Design the axle that turns a toy robot's track. Two drive the tracks and a third only holds trim, so we need 60,000 a year.

Measure along the axle from the inner face of its gear. The gear lies from 0 to 8 mm; its cross socket ends at 6.6 mm, at the bottom of a round recess just over 8.1 mm wide. The ABS side frame follows from 8 to 18 mm, with a round hole that is 8.0 mm at its narrowest. The wheel's cross socket runs from 18.15 to 35 mm.

Both sockets are 7.85 mm across with slots of 2.25 mm, the wheel's only over its first 3 mm; from there it widens steadily, to 8.4 mm with slots of 2.8 mm at its outer end. Each has a short tight neck of 7.76 mm. The axle passes 0.2 N m when the motor stalls, and turns at 120 rpm without grease. It must also hold gear and wheel at their places along it. Children push everything together by hand.

The axle has to fit cross sockets at both ends and run in a plain hole between them. I use the cross section right through, 7.8 mm over ribs of 2.2 mm, and 35 mm long so that it ends level with the wheel's socket.

Two round collars, each 1.5 mm long, locate the hubs. One starts at 6.6 mm, where the gear's socket ends; the other ends at 18.15 mm, where the wheel's begins. The frame between them keeps 0.15 mm of end play, however hard a child pushes. The collars are 7.8 mm across, no more than the ribs, so they pass through the frame's hole.

Acetal slides well on ABS without grease. At 0.2 N m the torsional stress is about 200 x 2.2 / 47.6 = 9 MPa, which is low for it. The axle is injection moulded in one piece; the mould parts along the ribs, and the gate is at one end. A 0.4 mm chamfer at both ends helps it into the sockets.

The model, in FreeCAD:

```python
"""Axle 35. The gear stops at one collar and the wheel at the other, with the frame and its end play between them."""

import FreeCAD as App
import Part
from FreeCAD import Vector

PITCH = 10                      # hole pitch, and the thickness of the side frame
LEAD = 0.4                      # lead-in chamfer
AXLE, RIB = 7.8, 2.2            # cross axle over its ribs, and one rib; acetal, it runs straight in the ABS holes at 0.05 m/s
END_PLAY = 0.15                 # between a hub and the frame that it runs against; the axle's collars set it
AXLE_COLLAR = 1.5               # a round band on an axle: it passes the holes, and stops a hub
GEAR_WIDE = 8
HUB_MOUTH = 1.4
ORIGIN = Vector(0, 0, 0)
EAST = Vector(1, 0, 0)


def round_bar(start, end):
    """A length of round bar along x, with a lead-in at both ends."""
    points = [(start, 0), (end, 0), (end, AXLE / 2 - LEAD), (end - LEAD, AXLE / 2), (start + LEAD, AXLE / 2), (start, AXLE / 2 - LEAD), (start, 0)]
    profile = Part.Face(Part.makePolygon([Vector(x, y, 0) for x, y in points]))
    bar = profile.revolve(ORIGIN, EAST, 360)
    bar.rotate(ORIGIN, EAST, 45)  # the seam goes between two ribs
    return bar


def collared_axle(long, *collars):
    """A cross axle with a round collar that starts at each of these places."""
    starts = [-1] + [x + AXLE_COLLAR for x in collars]
    ends = list(collars) + [long + 1]
    gaps = []
    for start, end in zip(starts, ends):
        for angle in (0, 90, 180, 270):
            gap = Part.makeBox(end - start, AXLE, AXLE, Vector(start, RIB / 2, RIB / 2))
            gap.rotate(ORIGIN, EAST, angle)
            gaps.append(gap)
    return round_bar(0, long).cut(gaps)


result = collared_axle(35, GEAR_WIDE - HUB_MOUTH, GEAR_WIDE + PITCH + END_PLAY - AXLE_COLLAR)
Part.show(result)
```
